This is the work surface of an L-shaped desk; 5,000 a year. Datum: left end x = 0, end of the right-hand wing y = 0, both over a 3 mm edge band wrapped on warm.

It covers three feet: x 0–75 and x 1,425–1,500, both at y 524–950, and x 1,066–1,492 at y 0–75. The user sits around (360, 60); the visitor's side bows outward.

Bolts with 6.3 mm threads enter 15 mm from below:
- x 42 and x 1,458: y 609, 641, 801
- y 42: x 1,151, 1,183, 1,343
- y 900: x 408, 632, 856, 1,304
- x 1,442: y 203, 427

8 x 30 mm dowels enter by half at (37.5, 865), (1,462.5, 865) and (1,407, 37.5).

A cable sleeve at (1,343, 840), turned -45 degrees, suits a 115 x 60 mm round-ended hole in 25 mm board. Load: 900 N, spread. The router takes 1,250 mm at most.

The sleeve's catch settles the thickness at 25 mm. I use melamine-faced MDF, which gives a finished surface and holds the bolt threads. Inside its band the board measures 1,494 x 1,089 mm, too long for the router, so a hand-held one cuts the outline and the sleeve's hole along a template, in several passes, and the outer edge is sanded for the band. A laser would scorch the white face and char the edge, and the band's glue does not hold on char.

The straight edges follow the feet, so no foot sticks out. The user's place is an arc of 465 mm radius over the band, centred on the seat, which keeps its edge at one reach. The rear bows by 93 mm. The other corners are R25 on the board, because a 3 mm band cannot wrap a sharp one.

All bores come from below and stay blind. The bolt holes are 5 mm across and 16.5 mm deep; with the drill's point they leave 7 mm of board. The dowel holes leave 6.6 mm.

The part in FreeCAD (millimetres):

```python
"""Top."""

import FreeCAD as App
import Part
from FreeCAD import Vector
from math import radians, sqrt, tan

LENGTH, SIDE_DEPTH, BOW_RISE = 1500, 1002, 93
KNEE_X, KNEE_Y, KNEE_R, CORNER_R = 822, 523, 465, 28
BOARD_T = 25
BAND_T = 3
OVAL_AT, OVAL_TURN = (1343, 840), -45
LEG_INSET = 25
LEG_Y, RETURN_X = 737, 1279
SHORT_T = 16
CAM_AXIS = 8
BOLT_IN = 15
BOLT_PILOT = 5
DOWEL_D, DOWEL_L, DOWEL_X = 8, 30, 128
LEG_CAMS = (-128, -96, 64)
LONG_CAMS, SHORT_CAMS = (-554, -106, 118, 342), (153, 377)
DOWEL_HOLE = (DOWEL_D, DOWEL_L / 2 + 1)
OVAL = dict(l=110, w=55)
SLEEVE_ROOM = 2.5
INNER = LEG_INSET + BOARD_T
SHORT_X = LENGTH - INNER - SHORT_T
LONG_Y = LEG_Y + SHORT_X - RETURN_X

BOLTS = (
    [(LENGTH / 2 - x, LONG_Y + CAM_AXIS) for x in LONG_CAMS]
    + [(SHORT_X + CAM_AXIS, INNER + x) for x in SHORT_CAMS]
    + [(INNER - CAM_AXIS, LEG_Y + x) for x in LEG_CAMS]
    + [(LENGTH - INNER + CAM_AXIS, LEG_Y + x) for x in LEG_CAMS]
    + [(RETURN_X + x, INNER - CAM_AXIS) for x in LEG_CAMS]
)
DOWELS = [
    (INNER - BOARD_T / 2, LEG_Y + DOWEL_X),
    (LENGTH - INNER + BOARD_T / 2, LEG_Y + DOWEL_X),
    (RETURN_X + DOWEL_X, INNER - BOARD_T / 2),
]


def bores(points, d, depth):
    """Drilled holes with pointed ends, going up from the underside."""
    tip = Part.makeCone(d / 2, 0, d / 2 / tan(radians(59)), Vector(0, 0, depth))
    drill = Part.makeCylinder(d / 2, depth).fuse(tip)
    return [drill.translated(Vector(x, y, 0)) for x, y in points]


# The board's outline lies inside the edge band all round
bow_r = ((LENGTH / 2) ** 2 + BOW_RISE**2) / (2 * BOW_RISE)
bow_y = SIDE_DEPTH + BOW_RISE - bow_r
left, right = BAND_T, LENGTH - BAND_T
knee_x, knee_y = KNEE_X + BAND_T, KNEE_Y + BAND_T
side_y = bow_y + sqrt((bow_r - BAND_T) ** 2 - (LENGTH / 2 - BAND_T) ** 2)

sides = Part.makePolygon([
    Vector(left, side_y, 0),
    Vector(left, knee_y, 0),
    Vector(knee_x, knee_y, 0),
    Vector(knee_x, BAND_T, 0),
    Vector(right, BAND_T, 0),
    Vector(right, side_y, 0),
])
bow = Part.Arc(
    Vector(right, side_y, 0),
    Vector(LENGTH / 2, SIDE_DEPTH + BOW_RISE - BAND_T, 0),
    Vector(left, side_y, 0),
).toShape()
top = Part.Face(Part.Wire(sides.Edges + [bow])).extrude(Vector(0, 0, BOARD_T))

# Upright edges are the only ones centred at mid-thickness
knee = Vector(knee_x, knee_y, BOARD_T / 2)
corners = [
    e for e in top.Edges
    if abs(e.CenterOfMass.z - BOARD_T / 2) < 0.01
    and e.CenterOfMass.distanceToPoint(knee) > 1
]
top = top.makeFillet(CORNER_R - BAND_T, corners)
knee_edge = min(top.Edges, key=lambda e: e.CenterOfMass.distanceToPoint(knee))
top = top.makeFillet(KNEE_R + BAND_T, [knee_edge])

oval_r = OVAL["w"] / 2 + SLEEVE_ROOM
oval_x = OVAL["l"] / 2 + SLEEVE_ROOM
end_x = oval_x - oval_r
oval = Part.Wire([
    Part.LineSegment(Vector(-end_x, -oval_r, 0), Vector(end_x, -oval_r, 0)).toShape(),
    Part.Arc(Vector(end_x, -oval_r, 0), Vector(oval_x, 0, 0), Vector(end_x, oval_r, 0)).toShape(),
    Part.LineSegment(Vector(end_x, oval_r, 0), Vector(-end_x, oval_r, 0)).toShape(),
    Part.Arc(Vector(-end_x, oval_r, 0), Vector(-oval_x, 0, 0), Vector(-end_x, -oval_r, 0)).toShape(),
])
grommet = Part.Face(oval).extrude(Vector(0, 0, BOARD_T))
grommet.Placement = App.Placement(
    Vector(*OVAL_AT, 0), App.Rotation(Vector(0, 0, 1), OVAL_TURN)
)

result = (
    top.cut(grommet)
    .cut(bores(BOLTS, BOLT_PILOT, BOLT_IN + 1.5))
    .cut(bores(DOWELS, *DOWEL_HOLE))
)
Part.show(result)
```
